- This removable piece carries the index and middle fingers of a robotic hand.
- Datum: the back cover's flat face, on which it stands. X runs toward the thumb, Y from the wrist to the fingers. A palm plate covers it 11.4 mm up.
- The back cover takes two 2.2 x 9.5 mm screws, which cut their own thread in the block, at (35.5, 76.5) and (17, 84). Their heads seat 3 mm under the datum.
- Finger pins, 3 mm thick and 7 mm above the datum: middle at (24, 92.5), fanned 1°; index at (46, 90), fanned 4.5°.
- Each finger ends in a fork with a 7.6 mm gap and turns through 90°.
- The pins are 16.6 mm long and go in sideways. On the finished hand neighbouring fingers stand about 5 mm apart.
- Each finger's 0.6 mm line arrives 12.1 mm above the datum, passes over the hinge and pulls the finger toward the wrist with up to 44 N.
- The palm core meets the block at Y = 80 and, beside the ring finger, at X = 13. Between X = 29 and 42 it can give way back to Y = 70. It is cut 0.2 mm clear of the block's outline.
- Fifty are needed each year.

Pins of 16.6 mm can't enter through a 5 mm gap, so the middle finger must be pinned while the block is off the hand. It then has to drop in from above and stay put.

A dovetail does that. It is 5 mm wide at its neck, 9 mm at its end and 7.5 mm long. The two lines press the block onto the core's wall with up to 88 N, so the dovetail is left with sideways loads. A pull the other way would have to shift the block 0.8 mm before the dovetail's slanting flanks, 0.2 mm clear, caught it. The two screws from the back, with 0.2 mm of play in the cover's 2.6 mm holes, take that pull first, and they hold the block down.

Each finger turns on a 7 mm tongue, which leaves 0.3 mm at each side of the fork. Its bore is 3.25 mm for a free-running pin. A groove over the tongue keeps the line in the middle.

I print it in PETG on its flat back. The undersides of the tongues slope, so they need no support.

The part in FreeCAD (millimetres):

```python
"""Knuckle block. Carries the index and middle fingers; it comes out so that the inner knuckle pins can go in.
Z = 0 is the back of the hand, 7 mm under the datum on which the block stands."""

import FreeCAD as App
import Part
from FreeCAD import Vector
from math import atan2, degrees, radians, sqrt, tan

ORIGIN, X_AXIS, Y_AXIS, Z_AXIS = Vector(0, 0, 0), Vector(1, 0, 0), Vector(0, 1, 0), Vector(0, 0, 1)
FAR = 150  # reach of a cutting body
LEAD_IN = 0.4
PALM_THICK = 22
CORE_BOTTOM, CORE_TOP = 7, 18.4  # joints of the plate stack
PIVOT_LEVEL = 14
PALM_OUTLINE = [(-30.3, -0.5), (30.5, -0.5), (38.5, 9), (56.5, 101), (-29, 101)]
WEBS = [(13, 77), (35, 78.5)]  # where the valleys between the knuckles begin
VALLEY_SLOPE = 30
BLOCK_SCREWS = [(35.5, 76.5), (17, 84)]
BLOCK_SEAM = 80
BLOCK_OUTLINE = [(WEBS[0][0], BLOCK_SEAM), (33, BLOCK_SEAM), (31, 72.5), (40, 72.5), (38, BLOCK_SEAM), (60, BLOCK_SEAM), (60, 110), (WEBS[0][0], 110)]
PILOT_D = 1.85
PILOT_DEPTH = 10.4
COVER_SINK = 4
THICK_PIN = 3
KNUCKLE_BALL, KNUCKLE_SIDE, KNUCKLE_SWEEP = 6.2, 3.4, 90
TONGUE = 7
SOCKET_PLAY, PIN_PLAY = 0.35, 0.25
CHEEK_PROUD, CHEEK_GAP = 0.2, 1.1
SEAM = 0.9  # the butt faces touch only behind the tongue
UNDERCUT = 38  # slope under a knuckle, so that it prints without support
LINE_D, LINE_BORE, LINE_GROOVE_DEPTH = 0.6, 1.8, 0.8
ROOT_WIDTH = 17
FINGERS = {"middle": (24, 92.5, 1), "index": (46, 90, 4.5)}  # x, y and fan
MOTOR_H = 10
MOTOR_LEVEL = CORE_TOP - MOTOR_H / 2
MOTORS = {"index": (32, 49.5, -10), "middle": (19, 68, 0)}  # gearbox face and heading
DRUM_D, DRUM_WIDTH = 6.6, 1.6  # as small as gives the whole stroke within one turn
FLANGE_THICK = 0.8
SPOOL_START = 1.8
HUB_FROM = 2 * FLANGE_THICK + DRUM_WIDTH
DRUM_AT = SPOOL_START + HUB_FROM / 2
LINE_LEVEL, WAY_WIDTH, WAY_FROM, WAY_TO, WAY_END = 19.1, 2.2, 16.8, 20.4, 5


def polygon(points):
    """A face from a closed row of points."""
    return Part.Face(Part.makePolygon(points + points[:1]))


def upright(outline, bottom, top):
    return polygon([Vector(x, y, bottom) for x, y in outline]).extrude(Vector(0, 0, top - bottom))


def crosswise(outline):
    """A long prism along Y from its side view, given as (X, Z)."""
    return polygon([Vector(x, -FAR / 2, z) for x, z in outline]).extrude(Vector(0, FAR, 0))


def placed(shape, frame):
    return shape.transformed(frame.toMatrix())


def knuckle_seat(name):
    x, y, fan = FINGERS[name]
    return App.Placement(Vector(x, y, PIVOT_LEVEL), App.Rotation(Z_AXIS, 90 - fan))


def drive_seat(name):
    x, y, heading = MOTORS[name]
    return App.Placement(Vector(x, y, MOTOR_LEVEL), App.Rotation(Z_AXIS, heading))


def palm_mouth(name):
    return knuckle_seat(name).multVec(Vector(-WAY_END, 0, LINE_LEVEL - PIVOT_LEVEL))


def spool_top(name):
    return drive_seat(name).multVec(Vector(DRUM_AT, 0, (DRUM_D + LINE_D) / 2))


def spindle(play):
    half = ROOT_WIDTH / 2 + CHEEK_PROUD
    side, ball = KNUCKLE_SIDE + play, KNUCKLE_BALL + play
    arc = Part.Arc(Vector(side, -half, 0), Vector(ball, 0, 0), Vector(side, half, 0)).toShape()
    rest = Part.makePolygon([Vector(side, half, 0), Vector(0, half, 0), Vector(0, -half, 0), Vector(side, -half, 0)])
    return Part.Face(Part.Wire([arc, rest])).revolve(ORIGIN, Y_AXIS, 360)


def hinge_relief():
    """What a link gives up at a hinge: all beyond its V face and butt face, and the socket of the other link's knuckle."""
    reach = FAR / 4
    cheek_room = Part.makeCylinder(KNUCKLE_SIDE + CHEEK_GAP, FAR, Vector(0, -FAR / 2, 0), Y_AXIS)
    tongue_room = Part.makeBox(FAR, TONGUE, FAR, Vector(-FAR / 2, -TONGUE / 2, -FAR / 2))
    socket = spindle(SOCKET_PLAY).fuse(cheek_room).cut(tongue_room)
    beyond = crosswise([(0, 0), (-reach * tan(radians(KNUCKLE_SWEEP / 2)), reach), (reach, reach), (reach, -reach), (0, -reach)])
    return beyond.fuse(socket)


def tongue_profile():
    """Half of the tongue's section through the pin, with the groove for the line in its rim."""
    half, rise = ROOT_WIDTH / 2 + CHEEK_PROUD, KNUCKLE_BALL - KNUCKLE_SIDE
    rim_r = (half ** 2 + rise ** 2) / (2 * rise)
    rim_x = KNUCKLE_BALL - rim_r
    groove_r = LINE_BORE / 2
    groove_x = KNUCKLE_BALL - LINE_GROOVE_DEPTH + groove_r

    def rim(y):
        return Vector(rim_x + sqrt(rim_r ** 2 - y ** 2), y, 0)

    # where the groove meets the rim
    apart = groove_x - rim_x
    along = (apart ** 2 + rim_r ** 2 - groove_r ** 2) / (2 * apart)
    lip = sqrt(rim_r ** 2 - along ** 2)
    edge = TONGUE / 2
    middle = (edge + lip) / 2
    return Part.Face(Part.Wire([
        Part.makeLine(Vector(0, -edge, 0), rim(-edge)),
        Part.Arc(rim(-edge), rim(-middle), rim(-lip)).toShape(),
        Part.Arc(rim(-lip), Vector(groove_x - groove_r, 0, 0), rim(lip)).toShape(),
        Part.Arc(rim(lip), rim(middle), rim(edge)).toShape(),
        Part.makeLine(rim(edge), Vector(0, edge, 0)),
        Part.makeLine(Vector(0, edge, 0), Vector(0, -edge, 0)),
    ]))


def knuckle():
    """A tongue with its groove for the line."""
    run = 20
    foot = -KNUCKLE_BALL
    tongue = tongue_profile().revolve(ORIGIN, Y_AXIS, 360)
    tongue = tongue.rotated(ORIGIN, Y_AXIS, 180)  # the seam of the ball lies inside the block
    below = crosswise([(-SEAM, foot), (run - SEAM, foot + run * tan(radians(UNDERCUT))), (run, -run), (-SEAM, -run)])
    return tongue.cut(below)


def pin_bore(d, length):
    """A bore along Y with a lead-in at each end."""
    r, half = d / 2, length / 2
    profile = [(0, -half - 0.1), (r + LEAD_IN + 0.1, -half - 0.1), (r, LEAD_IN - half), (r, half - LEAD_IN), (r + LEAD_IN + 0.1, half + 0.1), (0, half + 0.1)]
    return polygon([Vector(x, y, 0) for x, y in profile]).revolve(ORIGIN, Y_AXIS, 360)


def screw_pilot(start):
    """The pilot for a screw seated at Z = 0, in a piece that begins `start` below the seat."""
    r = PILOT_D / 2
    profile = [(0, 0.1 - start), (0, -PILOT_DEPTH), (r, -PILOT_DEPTH), (r, -start - LEAD_IN), (r + LEAD_IN + 0.1, 0.1 - start)]
    return polygon([Vector(x, 0, z) for x, z in profile]).revolve(ORIGIN, Z_AXIS, 360)


def line_way(name):
    """Channel for the line from the spool to the knuckle, with a round end."""
    start, end = spool_top(name), palm_mouth(name)
    run = end - start
    length, r = Vector(run.x, run.y, 0).Length + 0.5, WAY_WIDTH / 2
    sides = Part.makePolygon([Vector(length, r, 0), Vector(0, r, 0), Vector(0, -r, 0), Vector(length, -r, 0)])
    tip = Part.Arc(Vector(length, -r, 0), Vector(length + r, 0, 0), Vector(length, r, 0)).toShape()
    way = Part.Face(Part.Wire([sides, tip])).extrude(Vector(0, 0, WAY_TO - WAY_FROM))
    return placed(way, App.Placement(Vector(start.x, start.y, WAY_FROM), App.Rotation(Z_AXIS, degrees(atan2(run.y, run.x)))))


part = upright(BLOCK_OUTLINE, CORE_BOTTOM, CORE_TOP).common(upright(PALM_OUTLINE, 0, PALM_THICK))

bounds = [x for x, _ in WEBS] + [FAR / 2]
for name, left, right in zip(FINGERS, bounds, bounds[1:]):
    zone = Part.makeBox(right - left, FAR, FAR, Vector(left, FINGERS[name][1] - FAR / 2, -FAR / 2))
    part = part.cut(placed(hinge_relief(), knuckle_seat(name)).common(zone))

for x, y in WEBS:
    valley = upright([(0, 0), (-7, -7), (7, -7)], 0, PALM_THICK)
    part = part.cut(placed(valley, App.Placement(Vector(x, y, PALM_THICK), App.Rotation(X_AXIS, -90 - VALLEY_SLOPE))))

for name in FINGERS:
    part = part.cut(line_way(name))
part = part.removeSplitter()

for name in FINGERS:
    part = part.fuse(placed(knuckle(), knuckle_seat(name))).removeSplitter()
    part = part.cut(placed(pin_bore(THICK_PIN + PIN_PLAY, TONGUE), knuckle_seat(name)))

for x, y in BLOCK_SCREWS:
    seat = App.Placement(Vector(x, y, COVER_SINK), App.Rotation(X_AXIS, 180))
    part = part.cut(placed(screw_pilot(CORE_BOTTOM - COVER_SINK), seat))

result = part.removeSplitter()
Part.show(result)
```
